Design the lid of a vehicle fuse box. It shows a blown fuse, keeps drips out and opens with finger and thumb, under 25 N. Datum: panel z 0, box centre x 0, y 0; mm.

- Fuses: tops at z 32.9, within x ±37.6, y ±9.6; none may lift over 1.5.
- Housing: inner wall 77 x 21.6, top z 24; around it a channel out to 79.9 x 24.5, floor z 18.1; then a sealing edge, 1.1 wide, top z 20.5.
- Gasket, carried by the lid: sponge strip 2 wide, 3 high, pushing back with about 12 N.
- Catches: undersides z 12.2 in the end faces, x ±44.4, at y 6.9 right and -6.9 left; openings 7 wide. Slopes above them run from z 18 out to z 14.
- M5 screws at ±(52.5, -2.5) stay reachable.

Oil and fuel splashes, -30 to 50 °C. Height limit z 45; 100,000 a year.

Seeing the fuses calls for a clear plastic, and latches that flex among oil and fuel rule out polycarbonate, which can crack there. I use a clear grade of PA6, injection moulded, with a 1.5 mm roof.

Two ribs under the roof end at z 33.5, 0.6 mm above the fuses. The rim's groove is about 1.8 mm wide, so the 2 mm gasket stays in. Its floor at z 22.7 squeezes the strip by 0.8 mm before the latches give. A lip inside the groove enters the channel and centres the lid.

At each catch a lever rocks on two bridges, about 2.8 x 2 mm. Its hook reaches 0.8 mm under the catch and clears after 3.6°. The bridges stand right above the hook, so the gasket can't swing it open. The 4 mm window between them lets mould steel through to form the hook. Pinch force still needs testing, as dry or cold nylon is much stiffer.

CAD program (FreeCAD, mm):

```python
"""Cover."""

import FreeCAD as App
import Part
from FreeCAD import Vector
from math import radians, tan

LONGER = 55.4  # length less width of the housing's inner wall and sealing edge, the gasket and the cover
DRAFT, SHUT_DRAFT, WALL, INSIDE_R = 0.5, 3, 1.5, 0.6  # the steeper draft is for faces that run on into a shut-off
OVERALL_L = 120
LEAD_IN = 0.4  # on the cover's lip and its levers' legs
CATCH_Z = 12.2
RIM_W, RIM_R, RIM_Z0, RIM_Z1 = 29.8, 3.4, 19.3, 23.3
HOOD_W, HOOD_Z, TOP_Z, TOP_R = 25.1, 26.1, 36.5, 0.8
ROOM_W, ROOM_R, LIP_W, LIP_Z = 22, 0.4, 24.1, 18.5
GROOVE_W, GROOVE_Z = 27.7, 22.7
RIB_Y, RIB_T, RIB_H = 6, 1.1, 1.5
LEVER_X, LEVER_Y, LEVER_T, WAIST_Z = 45.3, 6.9, 2.1, 21.5
PAD_W, LEG_W = 9.8, 6.6  # at the rim's top, from where both narrow by the shut-off's draft
PAD_Z, PAD_KNEE_Z, PAD_OUT, PAD_R, BEAD_H, BEAD_OUT = 34.8, 30.5, 1.3, 8, 1.2, 0.4
CHEEK_X, CHEEK_Z, CHEEK_FOOT_Z = 42.8, 30, 27.5
BRIDGE_Z, BRIDGE_T, BRIDGE_R, GUSSET = 23.9, 2, 0.7, 0.1
HOOK_W = 4  # of the window between the bridges, at the rim's top; it narrows to the hook
HOOK_X, HOOK_Z, HOOK_LAND, HOOK_PLAY = 43.6, 9.6, 1, 0.05  # reaches 0.8 under the catch, right below the bridges
SLOPE, SHUT_SLOPE = tan(radians(DRAFT)), tan(radians(SHUT_DRAFT))
RIM_X = (RIM_W + LONGER) / 2
PIVOT_X = (CHEEK_X + LEVER_X) / 2


def rounded_outline(width, radius, z):
    """A rounded rectangle at height z, longer than wide by LONGER."""
    x, y = (width + LONGER) / 2 - radius, width / 2 - radius
    corners = [(x, y, 0), (-x, y, 90), (-x, -y, 180), (x, -y, 270)]
    arcs = [Part.makeCircle(radius, Vector(cx, cy, z), Vector(0, 0, 1), a, a + 90) for cx, cy, a in corners]
    edges = []
    for arc, following in zip(arcs, arcs[1:] + arcs[:1]):
        edges += [arc, Part.makeLine(arc.Vertexes[-1].Point, following.Vertexes[0].Point)]
    return Part.Wire(edges)


def make_block(width, radius, z0, z1, slope=SLOPE):
    """A solid on the rounded outline at height z0, narrowing by the slope towards z1."""
    inset = abs(z1 - z0) * slope
    outlines = [rounded_outline(width, radius, z0), rounded_outline(width - 2 * inset, radius - inset, z1)]
    return Part.makeLoft(outlines, True, True)


def round_top(block, radius):
    """The block with the edges of its top face rounded."""
    top = max(block.Faces, key=lambda face: face.CenterOfMass.z)
    return block.makeFillet(radius, top.Edges)


def make_face(points):
    """A flat face within the closed polygon through the points."""
    return Part.Face(Part.makePolygon(points + points[:1]))


def end_view(y, half):
    """An outline seen from the end, even about y, from its (half width, height) corners."""
    points = [(y + w, z) for w, z in half] + [(y - w, z) for w, z in half[::-1]]
    return make_face([Vector(0, py, pz) for py, pz in points])


def extrude_side_view(points):
    """A solid from y = 0 to RIM_W, from the (x, z) corners of its side."""
    return make_face([Vector(x, 0, z) for x, z in points]).extrude(Vector(0, RIM_W, 0))


def lever_half(width, z):
    """Half the width of pad or leg, and the height z at which it has it."""
    return width / 2 - abs(z - RIM_Z1) * SHUT_SLOPE, z


def lever_outline():
    """The right lever seen from the end: a wide pad on a narrow leg."""
    leg = [lever_half(LEG_W, z) for z in (HOOK_Z + HOOK_LAND, WAIST_Z - (PAD_W - LEG_W) / 2)]
    pad = [lever_half(PAD_W, z) for z in (WAIST_Z, RIM_Z1, PAD_Z)]
    return end_view(LEVER_Y, [(leg[0][0] - LEAD_IN, HOOK_Z), *leg, *pad])


def hook_outline():
    """The right lever's hook and the window above it, seen from the end."""
    half = [lever_half(HOOK_W, z) for z in (HOOK_Z, RIM_Z1)]
    return end_view(LEVER_Y, [*half, (HOOK_W / 2 + (PAD_KNEE_Z - RIM_Z1) * SLOPE, PAD_KNEE_Z)])


def make_lever_window():
    """The opening between the right lever's two bridges, which reaches down to its hook."""
    top, wall = CATCH_Z - HOOK_PLAY, (ROOM_W + LONGER) / 2
    points = [(HOOK_X, top), (LEVER_X - (PAD_KNEE_Z - top) * SLOPE, top), (LEVER_X, PAD_KNEE_Z), (wall, PAD_KNEE_Z), (wall, RIM_Z1),
              (RIM_X, RIM_Z1), (RIM_X + (RIM_Z1 - RIM_Z0) * SLOPE, RIM_Z0)]
    return extrude_side_view(points).common(hook_outline().extrude(Vector(OVERALL_L / 2, 0, 0)))


def make_lever():
    """The cover's right latch: a finger pad and a hook that rock on two bridges, each on a cheek."""
    back, top, wall = LEVER_X + LEVER_T, CATCH_Z - HOOK_PLAY, (ROOM_W + LONGER + WALL) / 2
    notch_z, inner = BRIDGE_Z + BRIDGE_T, LEVER_X - (PAD_KNEE_Z - top) * SLOPE - GUSSET
    hook = [(inner, top), (HOOK_X, top), (HOOK_X, top - HOOK_LAND), (LEVER_X, HOOK_Z), (back - (PAD_KNEE_Z - HOOK_Z) * SLOPE, HOOK_Z)]
    pad = [(back, PAD_KNEE_Z), (back + PAD_OUT - BEAD_OUT, PAD_Z - BEAD_H - BEAD_OUT), (back + PAD_OUT, PAD_Z - BEAD_H),
           (back + PAD_OUT, PAD_Z), (LEVER_X + PAD_OUT, PAD_Z), (LEVER_X, PAD_KNEE_Z)]
    notch = [(LEVER_X - (PAD_KNEE_Z - notch_z) * SLOPE, notch_z), (CHEEK_X + (CHEEK_Z - notch_z) * SLOPE, notch_z)]
    cheek = [(CHEEK_X, CHEEK_Z), (wall, CHEEK_Z), (wall, RIM_Z0), (RIM_X + GUSSET, RIM_Z0)]
    arch = [(RIM_X + GUSSET + (BRIDGE_Z - RIM_Z0) * SLOPE, BRIDGE_Z), (inner - (BRIDGE_Z - top) * SLOPE, BRIDGE_Z)]
    rounds = {BRIDGE_R: notch + arch, PAD_R: [pad[0]], BEAD_OUT: [*pad[3:5], hook[-1], cheek[0]]}

    lever = extrude_side_view([*hook, *pad, *notch, *cheek, *arch])
    for radius, corners in rounds.items():
        edges = []
        for x, z in corners:
            middle = Vector(x, RIM_W / 2, z)
            edges.append(min(lever.Edges, key=lambda edge: edge.CenterOfMass.distanceToPoint(middle)))
        lever = lever.makeFillet(radius, edges)
    lever = lever.common(lever_outline().extrude(Vector(OVERALL_L / 2, 0, 0))).cut(make_lever_window())

    # Each cheek is thin above the foot that its bridge springs from
    recess = end_view(
        LEVER_Y, [(LEG_W / 2, CHEEK_FOOT_Z), (LEG_W / 2 + (CHEEK_Z - CHEEK_FOOT_Z) * SLOPE, CHEEK_Z)]
    ).extrude(Vector(PIVOT_X, 0, 0))

    # The hook is as wide as the window that it is formed through
    beside_hook = extrude_side_view(
        [(HOOK_X, HOOK_Z), (inner + (top - HOOK_Z) * SLOPE, HOOK_Z), (inner, top), (HOOK_X, top)]
    ).cut(hook_outline().extrude(Vector(OVERALL_L / 2, 0, 0)))
    return lever.cut(recess).cut(beside_hook)


# Slope, hood and rim
slope_in = (RIM_W - HOOD_W) / 2
hood = round_top(make_block(HOOD_W, RIM_R - slope_in, HOOD_Z, TOP_Z), TOP_R)
lever = make_lever()
cover = (
    make_block(RIM_W, RIM_R, RIM_Z1, HOOD_Z, slope_in / (HOOD_Z - RIM_Z1))
    .fuse(hood)
    .fuse(make_block(RIM_W, RIM_R, RIM_Z1, RIM_Z0))
    .fuse(lever)
    .fuse(lever.rotated(Vector(0, 0, 0), Vector(0, 0, 1), 180))
    .removeSplitter()
)

# Gasket groove, with the lip inside it
groove = make_block(GROOVE_W, RIM_R - (RIM_W - GROOVE_W) / 2, RIM_Z0, GROOVE_Z)
lip = make_block(LIP_W, INSIDE_R, GROOVE_Z, LIP_Z)
cover = cover.cut(groove).fuse(lip)

# Room for the fuses, and two ribs that keep them down
room = round_top(make_block(ROOM_W, INSIDE_R, LIP_Z, TOP_Z - WALL), ROOM_R)
lead_in = make_block(
    ROOM_W + 2 * LEAD_IN, INSIDE_R + LEAD_IN, LIP_Z, LIP_Z + 3 * LEAD_IN, (1 + 2 * SLOPE) / 2
)  # twice as high as wide, and on into the room
rib_half = [(RIB_T / 2 - RIB_H * SLOPE, TOP_Z - WALL - RIB_H), (RIB_T / 2, TOP_Z - WALL)]
ribs = [
    end_view(y, rib_half)
    .extrude(Vector(ROOM_W + LONGER, 0, 0))
    .translated(Vector(-(ROOM_W + LONGER) / 2, 0, 0))
    for y in (-RIB_Y, RIB_Y)
]
cover = cover.cut(room).cut(lead_in).multiFuse(ribs).removeSplitter()

result = cover
Part.show(result)
```
